A vacuum pump's inlet tube is carried on top of the housing by this plate, which also closes the valve room under it. From the tube's axis, the housing offers a 42 mm opening, an O-ring groove from 62 to 68.6 mm in diameter, four M5 threads on a 59 mm square, and its nearest side at 37 mm; the tube is 28 mm outside, rests on the plate's top with a 31 mm collar, and ends 4 mm below the plate's underside as a valve seat, so it must stand square. Inside is vacuum down to 0.04 Pa with water and solvent vapour, outside is room air, which presses the plate down with about 330 N; the yearly need is 2,400.

The plate has to cover the O-ring groove, stay on the housing and take a welded tube without leaking. A 72 mm square does this: its sides pass the groove by 1.7 mm and stop 1 mm short of the housing's side, while the corners give room for the screws outside the seal.

It is cut from 6 mm 304 plate. Stainless welds to a stainless tube and needs no paint or plating, which would give off gas in the vacuum. The underside stays flat, because the groove is in the housing and the joint closes metal to metal.

The middle hole is 28.2 for the 28 mm tube. That is only a loose guide; the tube's collar on the plate's top face sets it square. Four 5.5 mm holes pass the M5 screws and leave 4.7 mm between hole and groove. Air pressure holds the plate down in service, so the screws mainly squeeze the ring before the pump starts.

The model, in OpenSCAD:

```openscad
// Inlet plate.

$fn = 96;

CLEAR_5 = 5.5;
KF_NECK = 28;
INLET_W = 72;
INLET_T = 6;
INLET_SPAN = 59;
eps = 0.01;

module rounded_square(w, h, r) {
    offset(r) square([w - 2 * r, h - 2 * r], center = true);
}

module hole(d, depth) {
    translate([0, 0, -eps]) cylinder(d = d, h = depth + 2 * eps);
}

difference() {
    linear_extrude(INLET_T) rounded_square(INLET_W, INLET_W, 2);
    hole(KF_NECK + 0.2, INLET_T);
    for (i = [-1, 1], j = [-1, 1])
        translate([i * INLET_SPAN / 2, j * INLET_SPAN / 2, 0])
            hole(CLEAR_5, INLET_T);
}
```
